- Holds the floating front bumper of a round floor robot from below and guides its movement.
- Datum: robot's centre on the floor; forward is -y, z up.
- Bumper: foot at z = 22, outer radius 169, ends at y = 2.5. Its top rim lies on the robot's frame, which bears its weight. Eight bosses for 2.2 mm screws on radius 163.7, at 4, 33, 58, 80, 100, 122, 147 and 176° from the left side round the front.
- A rubber edge strip, 1 mm thick, lies under the bumper's foot outside radius 166.6, forward of y = -21. It must be clamped.
- Chassis: four fixed pegs, 5 mm across, at (±148, -22) and (±72, -130), reaching down to z = 18.7.
- Motion: 4 mm straight back or up to 40° to either side, then back to the same place under a spring.
- Free height: from z = 17.4 up to 21.2 round the pegs, and up to the bumper's foot outside radius 160.
- Splashes and grit; 50,000 a year.

One piece has to clamp the strip, keep the bumper from lifting and set its travel. A flat arc moulded in PC-ABS can do all three, with every opening running straight through for a two-plate mould.

The arc runs from radius 159.3 to 169 and is 2.5 mm thick, from z = 18.5 to 21. A 1 mm step on top bears on the bumper's bosses and leaves just the strip's thickness outside it. That alone is 1 mm for a 1 mm strip, so nothing would squeeze it and it could pull out. A ridge 0.3 mm high and 0.6 wide therefore runs along the arc's top at radius 167.8, as far as the strip does. It leaves 0.7 mm, and so bites 0.3 mm into the strip at the screws. Between them the arc gives and the bite is lighter, but a screw stands about 10 mm past each end of the strip, where it would start to peel. Where the strip ends, the step widens to fill its place.

Four arms, 11 mm wide, reach in to the pegs. Each ends in a fan-shaped slot with 0.05 mm of play a side and walls of about 2.5 mm. The slot opens forward, because the peg moves forward in it as the bumper goes back. Its far end stops the bumper at 4 mm, and its flanks lead it home to the apex.

Screw heads sink into recesses 4.6 mm wide and 1.8 deep, so nothing hangs below.

The part in CadQuery (millimetres):

```python
"""Retainer."""

import math
import cadquery as cq

SEAM = 0.3
SMALL = 2.2  # tapping screws
CLEAR = {SMALL: 2.5}


def polar(r, angle, centre=(0, 0)):
    return (centre[0] + r * math.cos(math.radians(angle)), centre[1] + r * math.sin(math.radians(angle)))


def both(*places):
    """Each place on the left side, and its twin on the right."""
    return [(side * x, y) for x, y in places for side in (1, -1)]


BODY_R, SKIRT_Z = 169, 22
BUMPER_END = 2.5
BUMPER_TRAVEL, BUMPER_FAN = 4, 40  # it gives so far in any direction up to that angle from straight back
STRIP_END = -21
RIDGE_R, RIDGE_W, RIDGE_H = 167.8, 0.6, 0.3  # under the bumper's foot
RETAINER_Z, RETAINER_R = 18.5, 159.3
BUMPER_BOSS_R = 163.7
BUMPER_BOSSES = [-4, -33, -58, -80, -100, -122, -147, -176]
GUIDE_PEGS, GUIDE_PEG_D = both((148, -22), (72, -130)), 5

top = SKIRT_Z - 1
screws = [polar(BUMPER_BOSS_R, b) for b in BUMPER_BOSSES]


def ring(outer, inner, z0, z1):
    return cq.Workplane("XY", origin=(0, 0, z0)).circle(outer).circle(inner).extrude(z1 - z0)


def slab(y0, y1):
    """Everything between y0 and y1."""
    return cq.Workplane("XY").box(400, y1 - y0, 30, centered=(True, False, False)).translate((0, y0, 0))


def fan(r, at):
    """All that a circle of radius r sweeps in the bumper's retainer: a sector that opens toward -y."""
    left, right = (polar(BUMPER_TRAVEL, -90 + way * BUMPER_FAN) for way in (-1, 1))
    return (
        cq.Workplane("XY", origin=(*at, RETAINER_Z))
        .moveTo(*polar(r, BUMPER_FAN))
        .threePointArc(polar(r, 90), polar(r, 180 - BUMPER_FAN))
        .lineTo(*polar(r, 180 - BUMPER_FAN, left))
        .threePointArc(polar(r, 225 - BUMPER_FAN, left), polar(r, 270 - BUMPER_FAN, left))
        .threePointArc(polar(r + BUMPER_TRAVEL, 270), polar(r + BUMPER_TRAVEL, 270 + BUMPER_FAN))
        .threePointArc(polar(r, BUMPER_FAN - 45, right), polar(r, BUMPER_FAN, right))
        .close()
        .extrude(top - RETAINER_Z)
    )


retainer = (
    cq.Workplane("YZ")
    .polyline([
        (RETAINER_R, RETAINER_Z),
        (BODY_R - 0.6, RETAINER_Z),
        (BODY_R, RETAINER_Z + 0.6),
        (BODY_R, top),
        (RETAINER_R, top),
    ])
    .close()
    .revolve(360, (0, 0, 0), (0, 1, 0))
    .union(ring(166.4, 160.4, top, SKIRT_Z))
    .union(ring(BODY_R - 0.1, 162, top, SKIRT_Z).intersect(slab(STRIP_END + SEAM, 200)))
)
ridge = ring(RIDGE_R + RIDGE_W / 2, RIDGE_R - RIDGE_W / 2, top, top + RIDGE_H)
retainer = retainer.union(ridge.intersect(slab(-200, STRIP_END)))  # bites into the strip

for x, y in GUIDE_PEGS:  # fan-shaped slots let the bumper float back and sideways, and centre it again under its spring
    reach = math.hypot(x, y)
    arm = (
        cq.Workplane("XY")
        .box(RETAINER_R + 2 - reach, 11, top - RETAINER_Z, centered=(False, True, False))
        .translate((reach, 0, RETAINER_Z))
        .rotate((0, 0, 0), (0, 0, 1), math.degrees(math.atan2(y, x)))
    )
    retainer = retainer.union(arm.union(fan(GUIDE_PEG_D / 2 + 2.5, (x, y))))
for peg in GUIDE_PEGS:
    retainer = retainer.cut(fan(GUIDE_PEG_D / 2 + 0.05, peg))

retainer = retainer.cut(slab(BUMPER_END, 200))

screw_plane = cq.Workplane("XY", origin=(0, 0, RETAINER_Z))
retainer = retainer.cut(screw_plane.pushPoints(screws).circle(4.6 / 2).extrude(1.8))
retainer = retainer.cut(screw_plane.pushPoints(screws).circle(CLEAR[SMALL] / 2).extrude(SKIRT_Z - RETAINER_Z))

result = retainer
```
